Design the former for the coil that releases a spring-closed motor brake. It is wound on a machine, then potted into a ring groove in a steel magnet.
- The groove is 69 mm inside, 92 mm outside and 16 mm deep. Take its floor as the datum.
- A steel armature closes on the magnet's face, 16 mm from the datum, so nothing may stand out of the groove.
- The coil has 645 turns of 0.39 mm enamelled wire and needs a winding section of 120 mm².
- Both wire ends leave outward, through a 4 mm hole in the groove's outer wall, centred 5.3 mm from the datum.
- The coil reaches 130 °C and runs on 24 V.
- Yearly need: 8,000.

The steel groove already guards the coil's outside, so the former is a plain spool, open outward. The wire ends can leave anywhere round it, and it needs no terminals.

Every millimetre of wall costs copper. The barrel's wall is 1.0 to 1.15 mm, and the cheeks taper from 1.3 mm at the barrel to 1.0 mm at the rim. That leaves 13.0 × 9.95 = 129 mm² for the wire, against the 120 needed. Radially it has 0.2 mm of play at each groove wall, for potting resin. At 15.6 mm long it stays 0.4 mm below the magnet's face.

Glass-filled PBT is still stiff enough at 130 °C and fills such thin walls. The winding space is an undercut all round, so two slides form it and the cheeks' taper lets them draw. The bore opens by 0.15 mm on the radius toward the front, to come off its core.

The part in build123d (millimetres):

```python
"""Brake bobbin. Its front, toward the armature, lies on z = 0; the groove's floor, the datum, is at z = 15.6."""

from build123d import *

GROOVE_D = (69, 92)
BOBBIN_WALL, BOBBIN_L, BOBBIN_PLAY = 1, 15.6, 0.2


def section(points):
    """Half a section for revolving: (radius, z), or (radius, z, corner radius)."""
    with BuildSketch(Plane.XZ) as half:
        with BuildLine():
            Polyline(*[p[:2] for p in points], close=True)
        make_face()
        for r, z, radius in [p for p in points if len(p) == 3]:
            fillet(half.vertices().sort_by_distance((r, z, 0))[0], radius)
    return half.sketch


BOBBIN_IN, BOBBIN_OUT = GROOVE_D[0] / 2 + BOBBIN_PLAY, GROOVE_D[1] / 2 - BOBBIN_PLAY
BOBBIN_BARREL, BOBBIN_ROOT = BOBBIN_IN + BOBBIN_WALL + 0.15, BOBBIN_WALL + 0.3

with BuildPart() as bobbin:
    revolve(section([(BOBBIN_IN + 0.15, 0), (BOBBIN_OUT, 0), (BOBBIN_OUT, BOBBIN_WALL), (BOBBIN_BARREL, BOBBIN_ROOT), (BOBBIN_BARREL, BOBBIN_L - BOBBIN_ROOT), (BOBBIN_OUT, BOBBIN_L - BOBBIN_WALL),
                     (BOBBIN_OUT, BOBBIN_L), (BOBBIN_IN, BOBBIN_L)]), Axis.Z)

result = bobbin.part
```
